This housing keeps a pool robot's motors and electronics dry at 5 m, with 0.5 bar outside. Taking x from the upright pump axis, y from the midplane and z from the drive shaft's axis, the shaft, 10 across, leaves toward +x through a 22 x 6 bearing and two 22 x 7 seals, and through a 28.2 hole in a hull wall with its inner face at x 159; the gear motor, 36 across and 97 long, has its face at x 134 and a bracket screwed down at x 119, y ±25, z -23, with 6 N m at peak. A 72 x 74 board is screwed on at x -70 ±31, y ±32, z -24, hull posts meet the housing at x -20 and 70, y ±31, z -37, and a cover, which follows this part's rim and screws, closes it at z 26 round a hanging pump motor, 63 across. 10,000 a year.

Outside pressure and a motor's torque call for a stiff material that water doesn't swell: glass-filled PP, moulded. The box is 249.5 x 82 x 60 inside, with walls of 3. Its floor sees 0.05 x 80.5² / (2 x 3²) = 18 MPa, too near the limit of plain PP for a lasting load.

Round the rim runs a groove, 4 wide and 2.3 deep, for a 3 mm cord, which is squeezed by 23%. Twelve lugs outside it take the cover's screws, so no screw hole enters the dry space.

A nose of 28 centres the box in the hull's wall. Bearing and seals share one bore in it, so they are in line. That bore is moulded small and machined to 21.96 for the press fit.

Bosses on the floor carry bracket, board and feet. The pilots for the feet are blind from below.

The part in build123d (millimetres):

```python
"""Motor box. Its nose centres it in the chassis wall, and holds the drive shaft's bearing and two seals in one bore.
x and y start at the pump axis and the midplane, but z starts 99 below the drive shaft's axis."""

import math
from build123d import *

CUT = Mode.SUBTRACT
X, Y, Z = Vector(1, 0, 0), Vector(0, 1, 0), Vector(0, 0, 1)
BOTH = (-1, 1)
WALL = 3
DRAFT = 0.7
FINE_DRAFT = 0.55
CORNER_R, ROOT_R, SEAT_R = WALL / 2, 1, 0.5  # inside corners: between walls, at ribs and bosses, and where another piece stands close
BOSS_D = 8.5
PILOT_D = 3.3
SMALL_BOSS_D = 6.2
SMALL_PILOT_D = 2.3
TOP_Z = 99
TUB_X = 162
FLOOR_Z = 18
BOX_LEFT, BOX_RIGHT, BOX_W, BOX_FLOOR, BOX_TOP = -110, 139.5, 82, 65, 125
BOX_FEET = [(x, s * 31) for x in (-20, 70) for s in BOTH]
BOX_SCREW_OUT = 12.5  # from the inside of the wall
BOX_SCREWS = [(x, s * (BOX_W / 2 + BOX_SCREW_OUT)) for x in (-80, -17, 46, 109) for s in BOTH]
BOX_SCREWS += [(x, s * 26) for x in (BOX_LEFT - BOX_SCREW_OUT, BOX_RIGHT + BOX_SCREW_OUT) for s in BOTH]
GROOVE_W = 4
GROOVE_H = 2.3
GROOVE_OUT = 5.5
GEAR_X = 134
BEARING_X = 140.6
NOSE_D, NOSE_END = 28, 161.6
SEAL_D = 22
SEAL_PRESS = 0.04
BOARD_X = -70
BOARD_Z = 75
BOARD_L = 72
BOARD_W = 74
BOARD_HOLES = [(a * (BOARD_L / 2 - 5), b * (BOARD_W / 2 - 5)) for a in BOTH for b in BOTH]
BRACKET_Z = 76
BRACKET_SCREWS = [(-15, s * 25) for s in BOTH]


def lean(height, angle=DRAFT):
    """How far a drafted wall leans over that height."""
    return height * math.tan(math.radians(angle))


def along(at, way, x_dir=None):
    return Plane(origin=at, x_dir=x_dir, z_dir=way).location


def cone(at, way, length, d, taper=DRAFT):
    """A boss or core pin that is d across at its start and narrows by its draft."""
    place = Plane(origin=at, z_dir=way)
    return Solid.make_cone(d / 2, d / 2 - lean(length, taper), length, place) if taper else Solid.make_cylinder(d / 2, length, place)


def pilot(at, way, depth, d=PILOT_D):
    """The cored hole for a thread-forming screw, d across half way down."""
    return cone(at, way, depth, d + lean(depth, FINE_DRAFT), FINE_DRAFT)


def curves(points, degrees):
    """The control points of each curve in a closed chain of lines (degree 1) and Bezier curves."""
    ring = [*points, points[0]]
    return [ring[sum(degrees[:k]):sum(degrees[:k + 1]) + 1] for k in range(len(degrees))]


def outline(plane, points, degrees=None):
    chain = curves([plane.from_local_coords(Vector(p)) for p in points], degrees or [1] * len(points))
    return Wire([Edge.make_line(*c) if len(c) == 2 else Edge.make_bezier(*c) for c in chain])


def prism(plane, points, start, end, degrees=None):
    return Solid.extrude(Face(outline(plane.offset(start), points, degrees)), plane.z_dir * (end - start))


def tapered(at, length, width, height, taper=DRAFT, radius=0.0):
    """A block that stands on at, or hangs from it if height is negative, and narrows by its draft."""
    with BuildPart() as p:
        with BuildSketch(Plane(origin=at, x_dir=X, z_dir=Z * math.copysign(1, height))):
            RectangleRounded(length, width, radius) if radius else Rectangle(length, width)
        extrude(amount=abs(height), taper=taper)
    return p.part


def corners(part, where=lambda edge: True, side=1):
    """The edges at which two faces meet in a sharp inside corner, or with side -1 in an outside one."""
    meeting = {}
    for face in part.faces():
        for edge in filter(where, face.edges()):
            meeting.setdefault(edge, []).append((face.normal_at(edge @ 0.5), edge % 0.5))
    return [edge for edge, sides in meeting.items() if len(sides) == 2 and side * sides[0][0].cross(sides[0][1]).dot(sides[1][0]) > 0.7]


def level(height, axis=Z):
    """Picks the edges that lie wholly at that height along the axis."""
    return lambda edge: all(abs((edge @ t).dot(axis) - height) < 0.01 for t in (0, 0.5, 1))


def turned(points):
    """A body of revolution about z from its section (r, z)."""
    return Solid.revolve(Face(outline(Plane.XZ, points)), 360, Axis.Z)


def tub_side(z):
    """x of the inner face of the chassis' side wall."""
    return TUB_X - 3.8 + lean(z - FLOOR_Z - WALL, FINE_DRAFT)


def box_plan(grow=0.0):
    with BuildSketch() as s:
        with Locations(((BOX_LEFT + BOX_RIGHT) / 2, 0)):
            RectangleRounded(BOX_RIGHT - BOX_LEFT + 2 * grow, BOX_W + 2 * grow, 10 + grow)
    return s.sketch


def box_body(grow, depth):
    return tapered(((BOX_LEFT + BOX_RIGHT) / 2, 0, BOX_TOP), BOX_RIGHT - BOX_LEFT + 2 * grow, BOX_W + 2 * grow, -depth, DRAFT, 10 + grow)


def screw_lugs():
    """Each of the box's screws, with a place whose x looks from it to the box's wall."""
    inward = lambda x, y: -Y * math.copysign(1, y) if abs(y) > BOX_W / 2 else -X * math.copysign(1, x)
    return [along((x, y, BOX_TOP), Z, inward(x, y)) for x, y in BOX_SCREWS]


def board_screws():
    return [(BOARD_X + x, y) for x, y in BOARD_HOLES]


def bracket_screws():
    return [(GEAR_X + x, y) for x, y in BRACKET_SCREWS]


def seal_seat(hole, behind, deep):
    """Bore with a lead-in for shaft seals to DIN 3760, and the hole through the shoulder behind it."""
    r = (SEAL_D - SEAL_PRESS) / 2
    return turned([(0, -behind), (hole / 2 - 0.1, -behind), (hole / 2, 0), (r, 0), (r, deep - 1), (r + 0.4, deep), (0, deep)])


top, deep = Pos(0, 0, BOX_TOP), BOX_TOP - BOX_FLOOR
gusset = prism(Plane.XZ, [(3, -1), (3, -12), (BOX_SCREW_OUT - 1, -22), (BOX_SCREW_OUT - 1, -1)], -2, 2)
gusset &= tapered((0, 0, 0), 40, 2.8, -22)
stop = tub_side(TOP_Z - NOSE_D / 2) - 0.05
with BuildPart() as p:
    add([box_body(WALL, deep + WALL), box_body(11, WALL + GROOVE_H)])
    fillet(p.faces().sort_by(Axis.Z)[0].edges(), CORNER_R + WALL)
    add(cone((NOSE_END, 0, TOP_Z), -X, NOSE_END - BOX_RIGHT, NOSE_D, -FINE_DRAFT))
    add(box_body(0, deep), mode=CUT)
    fillet(corners(p.part), CORNER_R)
    add([lug * part for lug in screw_lugs() for part in (cone((0, 0, 0), -Z, 12, BOSS_D + 0.6), gusset)])
    add([along((stop, 0, TOP_Z), -X, way) * tapered((0, 0, 0), NOSE_D + 5, 2, stop - BOX_RIGHT, -FINE_DRAFT)
         for way in (Y, Z)])  # they stop on the wall
    extrude(top * (box_plan(GROOVE_OUT + GROOVE_W / 2) - box_plan(GROOVE_OUT - GROOVE_W / 2)), -GROOVE_H, mode=CUT)  # for a cord of 3, squeezed by 23%
    fillet(corners(p.part, level(BOX_TOP - GROOVE_H)), SEAT_R)
    add([cone((x, y, BOX_FLOOR), Z, 10, BOSS_D) for x, y in BOX_FEET])
    add([cone((x, y, BOX_FLOOR), Z, BRACKET_Z - BOX_FLOOR, BOSS_D) for x, y in bracket_screws()])
    add([cone((x, y, BOX_FLOOR), Z, BOARD_Z - BOX_FLOOR, SMALL_BOSS_D + 0.3) for x, y in board_screws()])
    fillet(corners(p.part, level(BOX_FLOOR)), ROOT_R)
    holes = [pilot((x, y, BOX_TOP), -Z, 13) for x, y in BOX_SCREWS] + [pilot((x, y, BOX_FLOOR - WALL), Z, 10.8) for x, y in BOX_FEET]
    holes += [pilot((x, y, BRACKET_Z), -Z, 11.7) for x, y in bracket_screws()]
    holes += [pilot((x, y, BOARD_Z), -Z, 9.5, SMALL_PILOT_D) for x, y in board_screws()]
    holes += [along((BEARING_X, 0, TOP_Z), X) * seal_seat(SEAL_D - 4, 2, NOSE_END - BEARING_X)]
    add(holes, mode=CUT)

result = p.part
```
